- This strap holds the seat shell of a wearable chair against the wearer's thigh while he walks and sits.
- Shell: two slots, 57.4 mm to each side of its middle, each 6.5 mm wide and 55 mm long in the direction of the thigh. Between them the underside is a shallow curve of 190 mm radius.
- Thigh in work trousers: with the shell, about 180 mm wide and 160 mm high; it swells and shifts with every step.
- A hook tape 24 mm long and a finger tab 22 mm long are sewn to the strap's outer end.
- Load: the device's leg weighs 18 N; allow twice that in a step.
- Put on and taken off several times a day, by different people; sweat and dust.
- Needed: 3,000 a year.

A thigh changes its girth at every step, so a plain webbing would be either loose or tight. This is a ribbed elastic band, 50 mm wide and 1.5 mm thick. The width passes the 55 mm slots with room to slide and spreads the 36 N.

It runs under the shell from slot to slot and round the thigh, so the shell hangs in the loop and needs no fixing. The ends lap by about 75 mm on the outside of the thigh. The band's whole face is loop, so the 24 mm hook tape grips wherever the wearer lays it, and no buckle presses on the leg.

It is cut from the roll by a hot laser, which seals the ends against fraying and needs no tool.

CAD program (CadQuery, mm):

```python
"""Thigh band."""

import math
import cadquery as cq

PAN_DISH_R = 190
BAND_W = 50
BAND_T = 1.5
STITCH = 0.05
HOOK_T = 1.5
BAND_LOOP, BAND_RIBS, SEAM = [(56, 7.4), (96, 72), (80, 136), (0, 170)], 6, (1.6, 0.2)  # half of the band, across and up from the pan


def tan(degrees):
    return math.tan(math.radians(degrees))


def sin(degrees):
    return math.sin(math.radians(degrees))


def cos(degrees):
    return math.cos(math.radians(degrees))


def band_line():
    """From its inner layer on the outside of the thigh down through the pan's slots, and round to hook on itself.
    Its bends, each with its angle, its radius and the length of the run after it."""
    radius = PAN_DISH_R + BAND_T / 2
    slot, wide, high, top = BAND_LOOP
    keel = PAN_DISH_R - radius / cos(15)
    slot = (slot[0], keel + slot[0] * tan(15))
    down = (cq.Vector(*wide) - cq.Vector(*high)).normalized()
    lap = cq.Vector(-down.y, down.x) * (BAND_T + HOOK_T + 2 * STITCH)
    start, hooked = cq.Vector(*high) + down * 20, cq.Vector(*high) + lap
    points = [start, cq.Vector(*wide), cq.Vector(*slot), cq.Vector(0, keel),
              *(cq.Vector(-u, v) for u, v in (slot, wide, high, top)), hooked, hooked + down * 46]
    ways = [b - a for a, b in zip(points, points[1:])]
    angles = [math.degrees(a.getAngle(b)) for a, b in zip(ways, ways[1:])]
    radii = [50, 3, radius, 3, 60, 60, 95, 38]
    corners = [0, *(r * tan(angle / 2) for angle, r in zip(angles, radii)), 0]
    runs = [way.Length - a - b for way, a, b in zip(ways, corners, corners[1:])]
    return list(zip([50, *angles], [36, *radii], runs))


def section(x, z, heading):
    """Across the band; woven ribs are furrows in the outer face."""
    side, face = BAND_W / 2, -BAND_T / 2
    ribs = [BAND_W * k / BAND_RIBS - side for k in range(1, BAND_RIBS)]
    furrows = [(y + j * SEAM[0] / 2, face + SEAM[1] * (j == 0)) for y in ribs for j in (-1, 0, 1)]
    plane = cq.Plane(origin=(x, 0, z), xDir=(0, 1, 0), normal=(cos(heading), 0, sin(heading)))
    return (
        cq.Workplane(plane)
        .polyline([(-side, face), *furrows, (side, face), (side, -face), (-side, -face)])
        .close()
    )


def thigh_band():
    x, z, heading = 20, 0, 0
    band = section(0, 0, 0).extrude(20)
    for angle, radius, run in band_line():
        bend = section(x, z, heading).revolve(angle, (0, radius), (-1, radius))
        x += radius * (sin(heading + angle) - sin(heading))
        z += radius * (cos(heading) - cos(heading + angle))
        heading += angle
        band = band.union(bend, clean=False).union(section(x, z, heading).extrude(run), clean=False)
        x, z = x + run * cos(heading), z + run * sin(heading)
    return band


result = thigh_band()
```
